We need the plate that grips a fuel neck from inside. Heights run from the plane where it bears under the neck's flange, positive toward the tank.

The flange has an 82 bore and three notches, 90 across, one 43.5° wide and two 33°, with their clockwise ends, seen from outside, 120° apart. The plate drops through, turns 37° clockwise and must stop there. It carries 1,400 N at worst.

An M8 stem passes through the middle. A spring 22 across presses at +2.0 from the shell's side, and a 20 × 8.2 disc spring at +5.0 from the other. The shell turns the plate by a tower 31.4 wide, from 12.4 to 39.2 off the axis, which ends at −2.7. A relief valve 12 across hangs 26.5 to the side, down to −0.9.

A hand wheel with ridges at radius 39.9 starts at +5.5 and must click against the plate. Diesel vapour; 30,000 a year.

Lugs, hub and driving pocket lie at different heights, which suits one die casting in A380. It is parted at the lugs' bearing face and plated all over, with no machining. A straight hole for the stem, 3 mm long, would drag on its core, so the hole has 3° of draft: it opens from 8.4 mm across on the tank side to 8.7 mm on the shell's.

The lugs reach a radius of 43.7, so they pass the notches and lap the flange by 2.7 mm. They are 4 mm thick. With a third of 1,400 N on each, the two shorter ones bend at the dish's wall, 6.4 mm inside the load, with 467 × 6.4 / (20 × 4² / 6) = 56 MPa. Their leading ends are ramped by up to 1.3 mm, to slip under the flange.

The middle is a ribbed dish. A hood over the shell's tower takes the twist, with 0.6 mm of play a side, and ties the first lug to the hub. The tower's opening leaves no wall under that lug, so the hood carries its load. As a bare strip 39 mm wide and 4.7 mm thick, without the help of its sides, it would see 467 × 27.4 / (39 × 4.7² / 6) = 89 MPa at the hub's edge; A380 yields at about 160 MPa. A slot in the dish clears the relief valve.

A tab under the first lug stays in the wide notch, and meets its end after 37°. On the tank side a post stands with its inner face at radius 39.2, so each ridge of the wheel presses on it by about 0.6 mm.

CAD program (CadQuery, mm):

```python
"""Pressure plate. The lugs' bearing face, from which the brief measures heights, lies at z = 32.5; z grows toward the tank."""

import cadquery as cq
from math import cos, radians, sin, tan

WALL = 3
DRAFT = 2
CORE_DRAFT = 3
TOWER_X0 = 12.4
TOWER_Y = 15.7
TOWER_Z = 29.8
THREAD_D = 8
RING_R, LUG_R, LUG_Z, LUG_TOP_Z = 39.2, 43.7, 32.5, 36.5
LUG_END, LUG_ARC, POST_AT, POST_R, POST_Z = 22, 32, -15.5, 41, 47
STOP_AT, STOP_R, STOP_Z, RAMP_L, RAMP_H = -17.2, 41.7, 27.5, 6, 1.3
PADS = [(40.2, 17), (40.2, 118), (40.2, 238), (22, -42), (30, 24)]  # radius, angle
DISH_R, DISH_Z, DISH_T, PLATE_BOSS_R, RIB_BOSS_R = 36, 22.2, 2.6, 15, 31.5
HOOD_Z, PLATE_Z = TOWER_Z + 2, 34.5
PLATE_HUB_Z = PLATE_Z + WALL
VALVE_Y = 26.5
KEEPER_D = 12


def slope(angle, run):
    return tan(radians(angle)) * run


def outline(corners):
    """A polygon; a corner's third number is its radius."""
    points = [c[:2] for c in corners]
    shape = cq.Sketch().polygon([*points, points[0]])
    for x, y, radius in [c for c in corners if len(c) > 2]:
        shape = shape.vertices(cq.selectors.NearestToPointSelector((x, y, 0))).fillet(radius).reset()
    return shape


def both_sides(half):
    """Corners on the +y side, and their mirror image."""
    return [*half, *[(x, -y, *r) for x, y, *r in reversed(half) if y]]


def turned(corners):
    """A profile of (radius, level) corners, revolved about z."""
    return cq.Workplane("XZ").placeSketch(outline(corners)).revolve(360, (0, 0, 0), (0, 1, 0))


def drafted(shape, start, end, angle, edge=0):
    """A sketch extruded from one level to another, narrowing on the way; edge rounds its far end."""
    body = cq.Workplane("XY", origin=(0, 0, start)).placeSketch(shape).extrude(end - start, taper=angle)
    if edge:
        body = body.faces(">Z" if end > start else "<Z").edges().fillet(edge)
    return body


def polar(radius, angle):
    return radius * cos(radians(angle)), radius * sin(radians(angle))


def at_polar(body, radius, angle):
    """A body moved out along x, then turned about z."""
    return body.translate((radius, 0, 0)).rotate((0, 0, 0), (0, 0, 1), angle)


def valve_window():
    """A drafted slot: a straight middle between two half cones"""
    half_length = 1.2
    low_r = (KEEPER_D + 2.2) / 2
    high_r = low_r - slope(CORE_DRAFT, HOOD_Z - DISH_Z)
    middle = (
        cq.Workplane("YZ")
        .polyline([(-low_r, DISH_Z), (low_r, DISH_Z), (high_r, HOOD_Z), (-high_r, HOOD_Z)])
        .close()
        .extrude(half_length, both=True)
    )
    half_cone = (
        cq.Workplane("YZ", origin=(-half_length, 0, 0))
        .polyline([(0, DISH_Z), (low_r, DISH_Z), (high_r, HOOD_Z), (0, HOOD_Z)])
        .close()
        .revolve(180, (0, 0, 0), (0, 1, 0))
    )
    return middle.union(half_cone).union(half_cone.rotate((0, 0, 0), (0, 0, 1), 180))


def plate_windows():
    """Room for the shell's lock tower, whose flats turn the plate, and for the relief valve"""
    plan = outline(both_sides([(TOWER_X0 - 0.5, TOWER_Y + 0.6, 7.5), (LUG_R + 3, TOWER_Y + 0.6, 3)]))
    gap = cq.Sketch().rect(10, 15).vertices().fillet(1.5)
    return [
        drafted(plan, DISH_Z, HOOD_Z, CORE_DRAFT, 2),
        drafted(gap, DISH_Z, HOOD_Z, CORE_DRAFT).translate((TOWER_X0, 0, 0)),
        valve_window().translate((0, VALVE_Y, 0)),
    ]


def lug_ramps():
    """Lead-ins under the leading ends of the lugs"""
    ramp = turned([(0, LUG_Z), (RAMP_L + 1, LUG_Z), (1, LUG_Z + RAMP_H), (0, LUG_Z + RAMP_H)])
    return [at_polar(ramp, LUG_R + 0.5, LUG_END + turn) for turn in (0, 120, 240)]


floor_z = DISH_Z + DISH_T
# The stem's hole widens toward the shell, where its core draws out
plate = turned([(THREAD_D / 2 + 0.2 + slope(CORE_DRAFT, WALL), PLATE_Z),
                (PLATE_BOSS_R - 3.2, PLATE_Z, 1), (PLATE_BOSS_R - 2.6, DISH_Z, 1.5), (DISH_R - 0.4, DISH_Z, 2.5),
                (DISH_R, LUG_Z, 1), (RING_R, LUG_Z), (RING_R - 0.2, LUG_TOP_Z, 0.8), (DISH_R - 2.6, LUG_TOP_Z, 1.5), (DISH_R - 3.2, floor_z, 1.5),
                (PLATE_BOSS_R, floor_z, 1.5), (PLATE_BOSS_R - 0.5, PLATE_HUB_Z, 2.5), (THREAD_D / 2 + 0.2, PLATE_HUB_Z)])

# Three bayonet lugs; the first runs on under the post
for turn, arc in ((0, LUG_END - POST_AT + 5), (120, LUG_ARC), (240, LUG_ARC)):
    end = LUG_END + turn
    lug = (
        cq.Sketch()
        .arc(polar(LUG_R, end - arc), polar(LUG_R, end - arc / 2), polar(LUG_R, end))
        .segment(polar(DISH_R + 1, end))
        .segment(polar(DISH_R + 1, end - arc))
        .close()
        .assemble()
        .vertices()
        .fillet(1.3)
    )
    plate = plate.union(drafted(lug, LUG_Z, LUG_TOP_Z, CORE_DRAFT, 0.6))
# flat where the gate is sheared off
plate = plate.cut(cq.Workplane("YZ", origin=(LUG_R - 0.15, 0, 0)).rect(100, 100).extrude(5))
for ramp in lug_ramps():
    plate = plate.cut(ramp)

# Post: the wheel's detent
post = cq.Sketch().rect(3.6, 5.6).vertices().fillet(1.4)
plate = plate.union(at_polar(drafted(post, LUG_TOP_Z, POST_Z, DRAFT, 0.8), POST_R, POST_AT))

# Ribs, each with an ejector's boss at its outer end
rib = drafted(cq.Sketch().rect(DISH_R - PLATE_BOSS_R, 3.8), floor_z, LUG_TOP_Z - 1.7, DRAFT, 0.8)
for angle in range(60, 360, 60):
    plate = plate.union(at_polar(rib, (DISH_R + PLATE_BOSS_R) / 2 - 1.6, angle))
plate = (
    plate.edges("%LINE")
    .edges(cq.selectors.BoxSelector((-DISH_R, -DISH_R, floor_z - 0.1), (DISH_R, DISH_R, floor_z + 0.1)))
    .fillet(0.8)
)
rib_boss = turned([(0, floor_z), (2.9, floor_z), (2.5, LUG_TOP_Z - 1.2, 0.4), (0, LUG_TOP_Z - 1.2)])
for angle in range(60, 360, 60):
    plate = plate.union(at_polar(rib_boss, RIB_BOSS_R, angle))

# Hood over the lock tower, which ties the first lug to the hub
hood = outline(both_sides([(0, 0), (slope(30, TOWER_Y + 4), TOWER_Y + 4), (LUG_R, TOWER_Y + 4)]))
hood_draft = slope(DRAFT, LUG_TOP_Z - floor_z)
hood_ring = turned([(PLATE_BOSS_R - 2.4, floor_z), (DISH_R - 0.5, floor_z),
                    (DISH_R - 0.5 - hood_draft, LUG_TOP_Z), (PLATE_BOSS_R - 2.4 + hood_draft, LUG_TOP_Z)])
plate = plate.union(drafted(hood, floor_z, LUG_TOP_Z, DRAFT).intersect(hood_ring))
for window in plate_windows():
    plate = plate.cut(window)

# Ejector pads on the lugs and the hood
pads = cq.Workplane("XY", origin=(0, 0, LUG_TOP_Z)).pushPoints([polar(*pad) for pad in PADS]).circle(2.4).extrude(0.2)
plate = plate.union(pads)

# Tab under the first lug: it stays in the neck's notch, whose end stops the twist
tab = cq.Sketch().rect(3.4, 4).vertices().fillet(1)
plate = plate.union(at_polar(drafted(tab, LUG_Z, STOP_Z, CORE_DRAFT, 0.5), STOP_R, STOP_AT))

result = plate
```
